- Stops an air cylinder's piston at the end of its stroke; one sits in each end cover.
- Datum: the floor of the cover's recess, on the axis.
- Recess: 24 × 15 mm with half-round ends, 6 mm deep, widened to 25.2 × 16.2 mm over the lowest 1.5 mm.
- Piston: a flat face that should first touch 10 mm above the floor, and strikes metal at 6 mm.
- Rod: 10 mm, passes through the middle at one end of the cylinder.
- Air enters through a 12 mm hole in the recess floor and must reach the piston's face while it rests on the stop.
- Blow: 12.3 kg at 500 mm/s with 464 N still pushing. Peak force must stay under 2.5 kN.
- Held without screws or glue; −10 to 60 °C, light grease.
- 8,000 a year.

The blow brings 1.54 J, and the 464 N adds to it over whatever distance the stop gives. With 4 mm to spend, I aim at about 600 N/mm: that gives 3.2 mm and 1.9 kN.

Two pads of about 142 mm² in all, 10 mm high with their foot, come to that stiffness in TPU of 95 Shore A, taken at 40 MPa. At 25 MPa the piston would reach metal, so the grade has to be tested.

- The foot is 25 × 16 mm and 1.4 mm thick. It snaps past the recess mouth, 0.5 mm a side, into the wider part; a chamfer below eases it in.
- The pads stand 0.7 mm off the recess wall, so they have room to spread.
- A 6 mm channel between them lets air onto the piston's face. The 11.5 mm hole clears the rod.
- One degree of draft frees the pads from the mould, which parts at the top of the foot.

The part in CadQuery (millimetres):

```python
"""Bumper. Two pads on a barbed foot. The channel between them lets air by while the piston rests on them."""

import cadquery as cq

BORE_W, BORE_H = 29, 20  # 494 mm2, the area of a round 25 mm bore
MOUTH = 0.3  # half the chamfer under the foot
RECESS_INSET, RECESS_L = 2.5, 6
BUMPER_PAD, BUMPER_CHANNEL, BUMPER_HOLE = 4, 6, 11.5
BUMPER_BULGE, BUMPER_DRAFT = 0.7, 1  # room round the pads to spread into
UNDERCUT_DEPTH, UNDERCUT_W, BUMPER_PLAY = 0.6, 1.5, 0.1  # its foot snaps into an undercut of the recess


def oval(inset):
    """The bore's outline, inset all round."""
    return cq.Sketch().slot(BORE_W - BORE_H, BORE_H - 2 * inset)


foot = UNDERCUT_W - BUMPER_PLAY
bumper = (
    cq.Workplane("XY")
    .placeSketch(oval(RECESS_INSET - UNDERCUT_DEPTH + BUMPER_PLAY))
    .extrude(foot)
    .faces("<Z")
    .chamfer(2 * MOUTH)
    .faces(">Z")
    .workplane(origin=(0, 0, 0))
    .hole(BUMPER_HOLE)
)

pad_outline = (
    oval(RECESS_INSET + BUMPER_BULGE)
    .circle(BUMPER_HOLE / 2, mode="s")
    .rect(BUMPER_CHANNEL, BORE_H, mode="s")
    .clean()
)
pads = (
    cq.Workplane("XY", origin=(0, 0, foot))
    .placeSketch(pad_outline)
    .extrude(RECESS_L + BUMPER_PAD - foot, taper=BUMPER_DRAFT)
)

result = bumper.union(pads)
```
